- Standing half of a cold head's rotary valve. A hardened, lapped disc turns against it at 72 rpm and links a cylinder port with the supply or the exhaust.
- Datum: the disc's face and axis.
- Disc: a supply groove from its centre to an arc at 6.5 mm radius, and an exhaust slot opposite on the same radius, both 4.5 mm wide. Exhaust gas surrounds the disc.
- The cover behind is bored to suit, within 40 mm across and 28 mm depth. A 5 mm cylinder passage enters from one side at 9 mm, the supply at 25 mm.
- A spring 10 mm across, between 13 and 28 mm, pushes with 87 N.
- A 3 mm dowel, 7.6 mm off the axis opposite the cylinder passage, reaches forward to 19 mm and stops rotation against up to 0.6 N·m.
- The body must follow wear. Its drag during exhaust should be low, as the motor has little to spare.
- Dry helium, 21 bar supply, 7 bar exhaust; no oil. 400 a year.

The supply pressure holds this valve's faces together, but it also brakes the motor. I make the body a stepped piston for a bore of 24 mm at the front and 19 mm at the tail, so the supply pushes on the tail alone. During exhaust that is 1.4 MPa × 284 mm² = 400 N; a full 24 mm tail would give 630 N.

It is turned from filled bearing-grade PEEK, which runs dry on hard steel, and its face is lapped. The face is reduced to 21 mm, so it rubs at a smaller radius.

Supply flows through a 4.5 mm centre bore. The cylinder port runs back 9 mm and turns out sideways at the step. Two O-rings seal the step's gas from supply and exhaust. Thanks to the two diameters, neither is dragged across a port when the body goes in.

The tail has a 10.5 mm spring seat and a 3.2 mm slot for the dowel, with 1 mm of float. The dowel bears with 0.6 N·m / 7.6 mm = 79 N, about 9 MPa on the slot.

The model, in CadQuery:

```python
"""Valve body. A stepped piston: the supply presses on its tail alone, so that it bears lightly during the exhaust stroke."""

import cadquery as cq

GROOVE = {1.5: (2.2, 1.15), 1.8: (2.4, 1.58), 2: (2.7, 1.5), 3: (4, 2.6), 3.5: (4.7, 2.7)}  # by cord: width, depth; 1.8 and 3 slide
VALVE_RING = (20.6, 1.8)
EDGE = 0.5
FACE_X = 29
VALVE_PORT = 4.5
VALVE_R = 6.5
VALVE_FACE, VALVE_LAND, VALVE_BORE, TAIL_BORE, VALVE_L = 21, 0.8, 24, 19, 22
VALVE_GROOVES = [(d - 2 * GROOVE[VALVE_RING[1]][1], z) for d, z in ((VALVE_BORE, 3.7), (TAIL_BORE, 15))]  # root and place
PASSAGE = 5
GALLERY_X = 38
SPRING_D = 10
SPRING_SEAT = 9
DOWEL_D = 3
DOWEL_SLOT = 4

gallery, width = GALLERY_X - FACE_X, GROOVE[VALVE_RING[1]][0]

body = (
    cq.Workplane("XY")
    .circle(VALVE_FACE / 2).extrude(VALVE_LAND)
    .faces(">Z").workplane().circle((VALVE_BORE - 0.1) / 2).extrude(gallery - VALVE_LAND)
    .faces(">Z").workplane().circle((TAIL_BORE - 0.1) / 2).extrude(VALVE_L - gallery)
    .faces(">Z").edges().chamfer(EDGE)
    .faces(">Z").workplane().cboreHole(VALVE_PORT, SPRING_D + 0.5, SPRING_SEAT)
)

for root, z in VALVE_GROOVES:
    body = body.cut(
        cq.Workplane("XY", origin=(0, 0, z - width / 2)).circle(VALVE_BORE / 2).circle(root / 2).extrude(width)
    )

port = cq.Workplane("XY").center(0, -VALVE_R).circle(VALVE_PORT / 2).extrude(gallery)  # cylinder port
passage = (
    cq.Workplane("XZ", origin=(0, -(VALVE_R - 1), gallery))
    .circle(PASSAGE / 2)
    .extrude(VALVE_BORE / 2 - (VALVE_R - 1))
)
slot = (
    cq.Workplane("XY", origin=(0, 0, VALVE_L - DOWEL_SLOT))
    .box(DOWEL_D + 0.2, TAIL_BORE, DOWEL_SLOT, centered=(True, False, False))  # for the dowel
)

result = body.cut(port).cut(passage).cut(slot)
```
